Under the nylon deck of a small robot, at each of four posts, an M4 screw comes down through the deck and must find a thread that holds 875 N for years without creeping out of the plastic. Taking the screw's axis as datum, the flat pocket for this part reaches 16.3 mm ahead and behind and 10.3 to each side; the deck offers an M3 thread 10 mm ahead, and at one post a nylon collar for leads, 6.7 × 14, comes down through the pocket, centred 9.65 behind; it has no wall towards the screw, where the leads' opening begins 6 mm behind the axis. The same part should serve all four places, 400 a year.

The pull has to end in metal and press on the nylon over a wide face. I take a flat plate of 5052 aluminium, 32 × 20 × 2, laser-cut, with a drilled 5.4 hole for an M4 self-clinching nut. The nut pulls the plate up against the deck, so nothing in the plastic is loaded in tension.

A window of 7.3 × 14.6 clears the lead collar by 0.3 all round. It is cut in every plate, so one part fits all four posts. About 470 mm² of flat face remain, which gives 875 / 470 = 1.9 MPa on the nylon on average.

The window's front edge needs care twice. It lies 6.0 mm from the nut's centre, 0.9 less than the 6.9 or so that an M4 clinch nut wants to a free edge, so a steel block on the anvil fills the window while the nut is pressed in; without it the strip bulges and grips the nut less. And it is flush with the leads' opening where the collar has no wall: left sharp from the laser it can chafe them, so the window's whole rim is rounded to R0.5 on both faces. That is done by hand once the nut is in, so that the block has the full 2 mm to bear on.

A 3.4 hole 10 mm ahead takes an M3 screw, which keeps the plate in place while the post is off. Corners are R3, and the outline leaves 0.3 to the pocket.

CAD program (build123d, mm):

```python
"""Nut plate. It spreads the tie screw's pull over the deck under the post."""

from build123d import *

SHEET = 2  # sheet metal
PLAY = 0.3  # a side, between the plate and the nylon round it
LEAD_IN = 0.5
M3_CLEAR = 3.4
CLINCH_NUT_HOLE = 5.4  # a steel block fills the window while the nut is pressed in, for its edge is only 6 from the nut's centre
BRACKET_CORNER = 3
TIE_OFFSET = 3.5
NUT_PLATE_L = 32
NUT_PLATE_W = 20
NUT_PLATE_SCREW = 10
WAY, WAY_OFFSET = (6, 12), 5.5  # the leads' opening in the deck, along and across, and how far its middle lies behind the post's
WAY_LIP = 1
WAY_EDGE = 0.5  # round on the window's rim, so that it can't chafe the leads; made after the nut is in
SUB = Mode.SUBTRACT


def nut_plate_outline(gap=0):
    """About the tie screw."""
    with BuildSketch() as sketch:
        RectangleRounded(NUT_PLATE_L + 2 * gap, NUT_PLATE_W + 2 * gap, BRACKET_CORNER + gap)
    return sketch.sketch


with BuildPart() as plate:
    with BuildSketch():
        add(nut_plate_outline())
        Circle(CLINCH_NUT_HOLE / 2, mode=SUB)
        with Locations((-NUT_PLATE_SCREW, 0)):
            Circle(M3_CLEAR / 2, mode=SUB)
        with Locations((TIE_OFFSET + WAY_OFFSET + (WAY_LIP + PLAY) / 2, 0)):
            RectangleRounded(WAY[0] + WAY_LIP + PLAY, WAY[1] + 2 * (WAY_LIP + PLAY), LEAD_IN, mode=SUB)
    extrude(amount=SHEET)
    fillet(plate.edges().filter_by(Axis.Y).group_by(Axis.X)[1], WAY_EDGE)  # from the window's front edge it runs on round the rim, on both faces

result = plate.part
```
